A small lever that frees a pair of locking pliers rocks through 12.5° on this pin. The pin crosses a steel channel 16 mm wide outside, with 2 mm walls, and the lever, 11.6 mm wide, sits between them; all holes are 3.2 mm. With dry pivots and a hard push on the lever, the pin may see 2 kN across it. Both ends lie where the palm holds the tool, so they must be low and smooth. It is fitted once, after the channel has been hardened and plated, and never removed. 200,000 a year.

The pin turns little and is loaded only during release, so plain 23MnB4 heading wire is enough. At 3 mm diameter, 2 kN in double shear gives 1,000/7.07 = 141 MPa.

The channel is already plated and its walls stand apart with a loose lever between them, so closing the pin must take little force. One end is therefore semi-tubular, with a 1.8 mm bore that rolls outward instead of being upset. After rolling, the bore reaches only 1 mm into the 2 mm wall, so the pin is solid where the wall and lever shear it.

Both heads are 5.5 mm across and only 1 mm high, with 0.8 mm rounded edges, so that the palm hardly feels them. The 0.2 mm of play in the holes lets the lever rock freely after plating. The pin is cold-headed and nickel plated.

The part in CadQuery (millimetres):

```python
"""Release pin. A semi-tubular rivet with its rolled end at +z."""

import cadquery as cq

PIN_D = 3.2
PIVOT_PLAY = 0.2
GRIP_W = 16
PIN_SHANK_D, PIN_HEAD_D, PIN_HEAD_H, PIN_HEAD_R, PIN_BORE, PIN_BORE_L = PIN_D - PIVOT_PLAY, 5.5, 1, 0.8, 1.8, 1

result = (
    cq.Workplane("XY")
    .circle(PIN_SHANK_D / 2)
    .extrude(GRIP_W / 2, both=True)
    .faces(">Z")
    .workplane()
    .circle(PIN_HEAD_D / 2)
    .extrude(PIN_HEAD_H)
    .faces("<Z")
    .workplane()
    .circle(PIN_HEAD_D / 2)
    .extrude(PIN_HEAD_H)
    .faces(">Z")
    .workplane()
    .hole(PIN_BORE, PIN_HEAD_H + PIN_BORE_L)
    .faces("<Z or >Z")
    .edges()
    .fillet(PIN_HEAD_R)
)
```
